Body of a motorised slide, 475 long on a 120 wide bed pad. Datum: motor end x 0, middle y 0, underside z 0.
- Bed: ten M5 from below, y ±25.5, from x 47.5 at 95 pitch; 5 mm pins at x 70 (round) and 460 (diamond).
- Two rails 15 wide, x 80 to 470, y ±36, underside z 30, M4 at 60 pitch from x 95, parallel within 0.02. The blocks that run on them reach out to y ±53 and down to z 34.5.
- Screw axis z 33. A 36 wide housing, down to z 15, and a 48 mm flange cut flat at z 13 travel along it; the carriage passes over at z 54.5.
- Screw support, x 59 to 80.2: feet at z 15 out to y ±25, tongue 33 wide to z 6.5. M4 from below at x 63.6 and 75.6, dowels 4 mm at x 69.6, all y ±21. Its cap and a 50 mm buffer, cut flat at z 13, reach on to x 98. Thrust 1,040 N, rarely 5.5 kN.
- Far support: foot 34.9 wide at z 5, slid in from x 475 to 451.
- End plates: M4 at y ±56.5, z 45.5 and y ±51, z 5; dowels y ±36, z 25.
- Slot nuts, 5 mm series, z 11.5; trim strips 18.4 x 1.2, z 29.5.
- 1,200 a year, light.

Nearly everything here runs the full length, so the base is a 6063-T6 extrusion, sawn, milled and anodised. The die gives the trough for the housing, T-slots, strip grooves and hollow chambers that save weight. At 1,200 a year it pays for itself.

Faces that matter carry 0.5 mm of stock. The underside is milled first. On it, the rail seats, with shoulders 2 mm high, and the support seats are cut in one clamping, which keeps the rails parallel. The pin holes go through a floor milled to 5 mm, so they can be reamed in that clamping too.

At the rail screws 10 mm stays solid above the chamber for the M4 threads. The side walls stop at 53.1, 1.4 mm below the carriage.

The screw support stands in a pocket. Its dowels sit 5.5 mm deep, so 520 N each gives a mean of 24 MPa in the aluminium, and the rare 5.5 kN gives 125 MPa. The far support gets a 35 mm groove that runs out at the end, so it slides in without lifting.

The model, in CadQuery:

```python
"""Base."""

import cadquery as cq

PITCH = {3: 0.5, 4: 0.7, 5: 0.8, 6: 1, 12: 1}  # metric threads
CLEAR = {3: 3.4, 4: 4.5, 5: 5.5}  # clearance holes
CBORE = {3: 6.2, 4: 8}  # counterbores for ISO 4762 heads
DOWEL_L = 10
DOWEL_TIGHT = 3.98
DOWEL_OUT = 4.5  # a dowel stands this far out of the base
REAM_STOCK, DOWEL_LEAD = 0.2, 0.3
BASE_L, BASE_W = 475, 120
WALL_Y, WALL_TOP, WALL_R = 54, 53.5, 8  # side walls: inner face, height of the outer corner before rounding, and its round; the finished crown is at 53.1
LEDGE_Z, SEAT_Z, SEAT_Y = 32, 30, 28.5  # ledge beside the rail, rail seat and its inner edge
STEP_Y, STEP_Z = 23, 23  # step below the seat
TROUGH_Y, TROUGH_Z, FLOOR_Z = 17, 13, 5.5  # trough under the nut
STOCK = 0.5  # extruded on faces that are milled: the underside, seats, shoulders and pads
CHAMBER = [(31, 4, 2), (44, 4, 2), (50.5, 10.5, 2), (50.5, 18, 1), (53.5, 20, 1), (53.5, 28, 2), (46, 28, 2), (42, 20, 2), (31, 20, 2)]
SLOT_Z, SLOT_OPEN, SLOT_LIP, SLOT_W, SLOT_DEEP = 11.5, 5.2, 1.8, 8.6, 6.3  # T-slot of the 5 mm series
STRIP_Z, STRIP_OPEN, STRIP_SUNK = 29.5, 17, 2  # window of the side strip
STRIP_W, STRIP_T, STRIP_PLAY = 18.4, 1.2, 0.25  # its edges lie in undercuts
PORT_HIGH, PORT_LOW, PORT_SLIT, PORT_TAP = (56.5, 45.5), (51, 5), 1.6, 13  # M4 at both ends: the upper in extruded ports, the lower drilled in the solid
PORTS = [(side * y, z) for y, z in (PORT_HIGH, PORT_LOW) for side in (-1, 1)]
END_DOWELS = [(-36, 25), (36, 25)]
MOUNT_Y, MOUNT_PITCH, MOUNT_TAP = 25.5, 95, 12  # M5 fixings in the underside
MOUNTS = [(MOUNT_PITCH * (k + 0.5), side * MOUNT_Y) for k in range(5) for side in (-1, 1)]
LOCATOR_D, LOCATORS = 5, [(70, 0), (460, 0)]  # H7, midway between the rails, for a round and a diamond pin in the machine's bed
POCKET_X, POCKET_Y, POCKET_Z, POCKET_R = (55, 118), 26, 15, 3.5  # seat of the fixed support, and room for its buffer
PAD_Z = 5  # the trough's floor where it is milled
GUIDE_X, GUIDE_W, GUIDE_R = 444, 35, 6  # H8 groove that the far support slides into
RAIL_Y = 36
RAIL_X = 80
RAIL_L = 390
RAIL_W = 15
RAIL_PITCH = 60
RAIL_COUNT = 7
RAIL_HOLES = [RAIL_X + RAIL_L / 2 + RAIL_PITCH * (k - (RAIL_COUNT - 1) / 2) for k in range(RAIL_COUNT)]
SEAT_HOLES = [(x, side * RAIL_Y) for x in [RAIL_HOLES[0] - RAIL_PITCH, *RAIL_HOLES] for side in (-1, 1)]
FIXED_X = 59
FIXED_L = 21.2
FOOT_Y = 21
FOOT_PITCH = 12
FOOT_SINK = 4.5
FEET = [(FIXED_L / 2 + end * FOOT_PITCH / 2, side * FOOT_Y) for end in (-1, 1) for side in (-1, 1)]
FOOT_DOWELS = [(FIXED_L / 2, side * FOOT_Y) for side in (-1, 1)]
SIDE_Y = BASE_W / 2


def both(half):
    """Corners (u, v, radius) on the +u side, followed by their mirror images."""
    return [*half, *[(-u, v, r) for u, v, r in reversed(half)]]


def outline(corners):
    """A face through corners (u, v, radius)."""
    points = [(u, v) for u, v, _ in corners]
    face = cq.Sketch().polygon([*points, points[0]])
    for u, v, radius in corners:
        if radius:
            face = face.vertices(cq.selectors.NearestToPointSelector((u, v, 0))).fillet(radius).reset()
    return face


def rounded(width, height, radius):
    """A centred rectangle with rounded corners."""
    return cq.Sketch().rect(width, height).vertices().fillet(radius).reset()


def profile(sketch, y=0, z=0):
    """A section (y, z) extruded over the base's length."""
    return cq.Workplane("YZ", origin=(0, y, z)).placeSketch(sketch).extrude(BASE_L)


def places(body, plane, points):
    """Points on a plane, ready for holes in the body."""
    return body.copyWorkplane(cq.Workplane(plane)).pushPoints(points)


def drilled_depth(d, depth):
    """Full depth of the tap drill under a blind thread."""
    return depth + 3 * PITCH[d]


def tapped(body, plane, points, d, depth):
    """Blind threads at the given points."""
    body = places(body, plane, points).hole(d, depth)
    return places(body, plane, points).hole(d - PITCH[d], drilled_depth(d, depth))


def dowel_hole(body, plane, points, d, depth, room=1):
    """Reamed blind holes with their lead-in, and chip room below."""
    body = places(body, plane, points).cskHole(d, d + 2 * DOWEL_LEAD, 90, depth)
    return places(body, plane, points).hole(round(d - REAM_STOCK, 1), depth + room)


def shoulders(bottom, radius):
    """The outside of the base, which the end plates follow."""
    return outline(both([(SIDE_Y, bottom, radius), (SIDE_Y, WALL_TOP, WALL_R)]))


def extrusion():
    shoulder = RAIL_Y + RAIL_W / 2 - STOCK
    channel = [(TROUGH_Y, FLOOR_Z, 0), (TROUGH_Y, TROUGH_Z, 2), (STEP_Y, STEP_Z, 0.4), (SEAT_Y, STEP_Z, 0.4), (SEAT_Y, SEAT_Z + STOCK, 0.4),
               (shoulder, SEAT_Z + STOCK, 0), (shoulder, LEDGE_Z, 0), (WALL_Y, LEDGE_Z, 0.5), (WALL_Y, WALL_TOP + 1, 0)]
    cuts = [
        profile(outline(CHAMBER)),
        profile(cq.Sketch().rect(2 * SLOT_DEEP - 2, SLOT_OPEN), SIDE_Y, SLOT_Z),
        profile(rounded(SLOT_DEEP - SLOT_LIP, SLOT_W, 0.4), SIDE_Y - (SLOT_LIP + SLOT_DEEP) / 2, SLOT_Z),
        profile(cq.Sketch().rect(2 * STRIP_SUNK + STRIP_T, STRIP_OPEN), SIDE_Y, STRIP_Z),
        profile(rounded(STRIP_T + 2 * STRIP_PLAY, STRIP_W + 2 * STRIP_PLAY, 0.4), SIDE_Y - STRIP_SUNK - STRIP_T / 2 - STRIP_PLAY, STRIP_Z),
        profile(cq.Sketch().circle((4 - PITCH[4]) / 2), *PORT_HIGH),
        profile(cq.Sketch().rect(4, PORT_SLIT), PORT_HIGH[0] - 4 / 2, PORT_HIGH[1]),
    ]
    body = profile(shoulders(-STOCK, 2 * STOCK)).cut(profile(outline(both(channel))))
    body = body.edges("|X").edges(">Z").fillet(0.5)
    for cut in cuts:
        body = body.cut(cut).cut(cut.mirror("XZ"))
    return body


def pocket(half_width, bottom, top):
    return (
        cq.Workplane("XY", origin=(sum(POCKET_X) / 2, 0, bottom))
        .placeSketch(rounded(POCKET_X[1] - POCKET_X[0], 2 * half_width, POCKET_R))
        .extrude(top - bottom)
    )


def guide_plan():
    """The far support's groove, which runs out at the base's end."""
    return outline([(GUIDE_X, -GUIDE_W / 2, GUIDE_R), (BASE_L + GUIDE_R, -GUIDE_W / 2, 0), (BASE_L + GUIDE_R, GUIDE_W / 2, 0), (GUIDE_X, GUIDE_W / 2, GUIDE_R)])


base = extrusion()
# mounting face: milled first, and the datum of all seats
base = base.cut(cq.Workplane("XY", origin=(0, 0, -STOCK)).box(BASE_L, BASE_W, STOCK, centered=(False, True, False)))
# rail seats: each rail lies against a shoulder, and the two are parallel within 0.02
base = base.cut(cq.Workplane("XY", origin=(0, 0, SEAT_Z)).box(BASE_L, 2 * RAIL_Y + RAIL_W, LEDGE_Z - SEAT_Z, centered=(False, True, False)))
base = base.cut(pocket(POCKET_Y, POCKET_Z, STEP_Z))
base = base.cut(pocket(TROUGH_Y, PAD_Z, FLOOR_Z))
base = base.cut(cq.Workplane("XY", origin=(0, 0, PAD_Z)).placeSketch(guide_plan()).extrude(STEP_Z - PAD_Z))

seat = cq.Plane(origin=(0, 0, SEAT_Z), xDir=(1, 0, 0), normal=(0, 0, 1))
base = places(base, seat, SEAT_HOLES).hole(4, SEAT_Z - CHAMBER[-1][1] + 1)  # M4, through into the chambers
support = cq.Plane(origin=(FIXED_X, 0, POCKET_Z), xDir=(1, 0, 0), normal=(0, 0, 1))
base = dowel_hole(base, support, FOOT_DOWELS, DOWEL_TIGHT, DOWEL_L - DOWEL_OUT)

underside = cq.Plane(origin=(0, 0, 0), xDir=(1, 0, 0), normal=(0, 0, -1))
base = places(base, underside, LOCATORS).cskHole(LOCATOR_D, LOCATOR_D + 2 * DOWEL_LEAD, 90, PAD_Z)
base = places(base, underside, [(FIXED_X + x, y) for x, y in FEET]).cboreHole(CLEAR[4], CBORE[4], FOOT_SINK, POCKET_Z)
base = tapped(base, underside, MOUNTS, 5, MOUNT_TAP)
base = places(base, underside, MOUNTS[:2]).hole(5 - PITCH[5], STEP_Z + 1)

for x, way in ((0, -1), (BASE_L, 1)):
    end = cq.Plane(origin=(x, 0, 0), xDir=(0, way, 0), normal=(way, 0, 0))
    base = tapped(base, end, PORTS, 4, PORT_TAP)
    base = dowel_hole(base, end, END_DOWELS, DOWEL_TIGHT, DOWEL_L - DOWEL_OUT, 0.5)

result = base
```
